- Half of the see-through cover of a honey extractor. The same part serves front and rear: 3,000 a year.
- Datum: the drum's axis and the top plane of its rim, which is 542 mm across outside. The lid rests on the rim.
- A crossbar 38.1 mm wide spans the drum, starting 0.5 mm above the rim plane.
- The lid hinges on two 6 mm pins parallel to the bar, 29 mm from its centreline and 9 mm above the rim plane. Each pin is free over 31 mm, centred 226 mm from the axis.
- The hinge lugs beside these gaps span 194 to 258 mm from the axis. They reach 36 mm from the centreline and come down to 2 mm above the rim plane. Between them the hinge body reaches 21 mm from the centreline.
- It falls shut by its own weight and lifts off without tools, within 18 mm of free height.
- Honey, warm water, knocks.

Knocks and the view of the combs point to clear polycarbonate. Moulding a half disc this large would need a big tool for 3,000 a year, so I cut it from 3 mm sheet and bend the hinges out of the same piece.

The disc has a radius of 273 mm, 2 mm beyond the rim. Its straight edge runs 21.5 mm from the centreline, which leaves 2.4 mm to the crossbar. Near the hinges the edge steps back to 41.8 mm, because the lugs come down into the lid's thickness. The inner corners there are rounded to 3 mm against cracks.

Two tongues, 29 mm wide, are bent hot: up, then over the pin and down again. The hook's inside radius is 3.3 mm on a 6 mm pin. It is open below, so 6 mm of lift brings its lip over the pin and the lid comes away. All bends have at least 3 mm inside radius, one sheet thickness.

The model, in OpenSCAD:

```openscad
// Lid.

$fn = 96;

LID_R = 273;
LID_T = 3;
LID_EDGE = 21.5;
RELIEF_CORNER = 3;
// each knuckle is a hook that is open below, so that the shut lid lifts off its pins
KNUCKLE_R = 3.3;
KNUCKLE_BEND = 3;
KNUCKLE_LEG = 3;
PIVOT_Y = 29;
HINGE_X = 226;
HINGE_L = 63;
LUG_L = 16;
KNUCKLE_L = HINGE_L - 2 * LUG_L - 2;
KNUCKLE_Y = PIVOT_Y + KNUCKLE_R + LID_T + KNUCKLE_BEND;
RELIEF_Y = KNUCKLE_Y + RELIEF_CORNER + 0.5;
RELIEF_X = HINGE_X - HINGE_L / 2 - 2.5;

bend_r = KNUCKLE_BEND + LID_T;
bend_z = bend_r;
crown_z = bend_z + KNUCKLE_LEG;
crown_r = KNUCKLE_R + LID_T;

eps = 0.01;

function arc(centre, r, from, to) =
    let (steps = ceil($fn * abs(to - from) / 360))
    [for (i = [0:steps])
        let (a = from + (to - from) * i / steps)
        centre + r * [cos(a), sin(a)]];

// The rear lid, with the tongues of its knuckles.
module lid_plan() {
    // inner corners of the reliefs
    offset(r = -RELIEF_CORNER) offset(delta = RELIEF_CORNER) {
        // outer corners, where the reliefs meet the rim
        offset(r = RELIEF_CORNER) offset(delta = -RELIEF_CORNER)
            intersection() {
                circle(r = LID_R, $fn = 720);
                translate([-LID_R, RELIEF_Y]) square([2 * LID_R, LID_R]);
            }

        // straight edge between the reliefs
        translate([-RELIEF_X, LID_EDGE]) square([2 * RELIEF_X, RELIEF_Y]);

        for (side = [-1, 1])
            translate([side * HINGE_X - KNUCKLE_L / 2, KNUCKLE_Y])
                square([KNUCKLE_L, RELIEF_Y]);
    }
}

module knuckle() {
    rotate([90, 0, 90])
        linear_extrude(KNUCKLE_L, center = true)
            polygon(concat(
                [[PIVOT_Y - crown_r, bend_z]],
                arc([PIVOT_Y, crown_z], crown_r, 180, 0),
                arc([KNUCKLE_Y, bend_z], KNUCKLE_BEND, 180, 270),
                [[KNUCKLE_Y + eps, LID_T], [KNUCKLE_Y + eps, 0]],
                arc([KNUCKLE_Y, bend_z], bend_r, 270, 180),
                arc([PIVOT_Y, crown_z], KNUCKLE_R, 0, 180),
                [[PIVOT_Y - KNUCKLE_R, bend_z]]
            ));
}

module lid() {
    union() {
        linear_extrude(LID_T) lid_plan();
        for (side = [-1, 1])
            translate([side * HINGE_X, 0, 0]) knuckle();
    }
}

lid();
```
